Stations are in mm from the motor's mounting face, positive to the rear. A coupling clamps a plain 6 h6 end whose tip is at −18. Bearings sit at 0 to 5 (bore 6) and 50.5 to 55.5 (bore 5, inner ring 6.9 outside), and each needs a shoulder on the side toward the magnets. Six magnets, 4.2 wide and 33 long, lie on flats 4 mm from the axis, from 10.5; flux must pass between them through the part. Rings of 7 mm bore, 2 thick, close both ends of the magnets. A sensor hub of 5 H7 bore starts at 55.5. Its two set screws press at 61.1, 90° apart, and its magnet starts at 63.2. Loads: 25 N sideways at −9, 12 N thrust, 0.15 N m, up to 6,000 rpm. We build 1,500 a year.

The part must be magnetic between the poles and hard at the bearings. Stainless 420 is both, so core and shaft are one piece.

It is turned from 8 mm hexagon bar. The bar's own flats, 4.6 mm wide, stay as seats for the magnets from 10.5 to 43.5, and need no milling. After hardening it is ground between 60° centres. The journals are 6.002 and 5.002 mm, a light press in the bearings. Undercuts 0.7 mm wide and 0.15 mm deep let the wheel finish up to each shoulder. The front one leaves 5.7 mm, where the side load gives about 15 MPa.

The ring seats are 6.96 mm. The rear shoulder is 6.4 mm, below the inner ring's 6.9. The hub's stub is 4.99 mm and ends at 62.6, which is 0.6 mm short of the magnet. Two flats, 2.2 mm from the axis, take the set screws.

CAD program (FreeCAD, mm):

```python
"""Shaft. One piece with the hexagonal rotor core; z = 0 lies in the plane of the flange."""

import math
import FreeCAD as App
import Part
from FreeCAD import Vector

EDGE = 0.3  # edge break and lead-in
FRONT_BEARING_AT = 0
FRONT_BEARING, REAR_BEARING = (6, 13, 5, 8.2), (5, 11, 5, 6.9)
REAR_BEARING_AT = 50.5
TIP_AT, OUTPUT_D, TIP_EDGE = -18, 5.996, 0.4  # output shaft 6 h6
JOURNAL_FIT = 0.002  # js5 in a P5 bore is 0.002 tight on average, and is locked with retaining compound
POLES, CORE_AF, CORE_AT, CORE_L = 6, 8, 10.5, 33
ROTOR_D = 11.4
BALANCE_SEAT_D = 6.96
CENTRE_D = 1.6  # 60 degree centres for turning and grinding
NECK_D, SEAT_EDGE, UNDERCUT_W, UNDERCUT = 6.4, 0.1, 0.7, 0.15
STUB_D, STUB_END_AT, FLAT_AT, FLAT_U = 4.99, 62.6, 59.4, 2.2  # encoder stub, 5 mm
HUB_AT = REAR_BEARING_AT + REAR_BEARING[2]
SET_SCREW_ANGLES = (0, -90)
Z_AXIS = Vector(0, 0, 1)


def lathe_section(points):
    """Half a section through the axis, from (diameter, z) points."""
    corners = [Vector(d / 2, 0, z) for d, z in points]
    return Part.Face(Part.makePolygon(corners + corners[:1]))


def end_edges(part, end):
    """The outline of a part's lowest (0) or highest (-1) face."""
    return sorted(part.Faces, key=lambda f: f.CenterOfMass.z)[end].OuterWire.Edges


SHOULDER_AT = FRONT_BEARING_AT + FRONT_BEARING[2]
CORE_D = CORE_AF / math.cos(math.pi / POLES)
CENTRE_DEPTH = CENTRE_D / 2 / math.tan(math.radians(30))
SHAFT_FRONT = [(OUTPUT_D, TIP_AT, FRONT_BEARING_AT - 0.5), (FRONT_BEARING[0] + JOURNAL_FIT, FRONT_BEARING_AT - 0.5, SHOULDER_AT), (BALANCE_SEAT_D, SHOULDER_AT, CORE_AT)]
SHAFT_REAR = [(BALANCE_SEAT_D, CORE_AT + CORE_L, CORE_AT + CORE_L + 3), (NECK_D, CORE_AT + CORE_L + 3, REAR_BEARING_AT),
              (REAR_BEARING[0] + JOURNAL_FIT, REAR_BEARING_AT, HUB_AT - 0.2), (STUB_D, HUB_AT - 0.2, STUB_END_AT)]
SHAFT_UNDERCUTS = [(FRONT_BEARING[0], SHOULDER_AT - UNDERCUT_W), (REAR_BEARING[0], REAR_BEARING_AT)]

corners = [Vector(CORE_D / 2 * math.cos(2 * math.pi * i / POLES), CORE_D / 2 * math.sin(2 * math.pi * i / POLES), CORE_AT) for i in range(POLES)]
core = Part.Face(Part.makePolygon(corners + corners[:1])).extrude(Vector(0, 0, CORE_L))
shaft = core.multiFuse([Part.makeCylinder(d / 2, end - start, Vector(0, 0, start)) for d, start, end in SHAFT_FRONT + SHAFT_REAR]).removeSplitter()

shaft = shaft.makeChamfer(TIP_EDGE, end_edges(shaft, 0))
shaft = shaft.makeChamfer(EDGE, end_edges(shaft, -1))
ring_seats = sorted([e for e in shaft.Edges if isinstance(e.Curve, Part.Circle) and abs(2 * e.Curve.Radius - BALANCE_SEAT_D) < 1e-3],
                    key=lambda e: e.CenterOfMass.z)
shaft = shaft.makeChamfer(SEAT_EDGE, [ring_seats[0], ring_seats[-1]])

for d, start in SHAFT_UNDERCUTS:
    root = d - 2 * UNDERCUT
    section = lathe_section([(root, start), (ROTOR_D, start), (ROTOR_D, start + UNDERCUT_W), (root, start + UNDERCUT_W)])
    shaft = shaft.cut(section.revolve(Vector(0, 0, 0), Z_AXIS, 360))

for z, direction in [(TIP_AT, Z_AXIS), (STUB_END_AT, -Z_AXIS)]:
    shaft = shaft.cut(Part.makeCone(CENTRE_D / 2, 0, CENTRE_DEPTH, Vector(0, 0, z), direction))

flat = Part.makeBox(1, STUB_D, STUB_END_AT - FLAT_AT, Vector(FLAT_U, -STUB_D / 2, FLAT_AT))
for a in SET_SCREW_ANGLES:
    shaft = shaft.cut(flat.rotated(Vector(0, 0, 0), Z_AXIS, a))

result = shaft
Part.show(result)
```
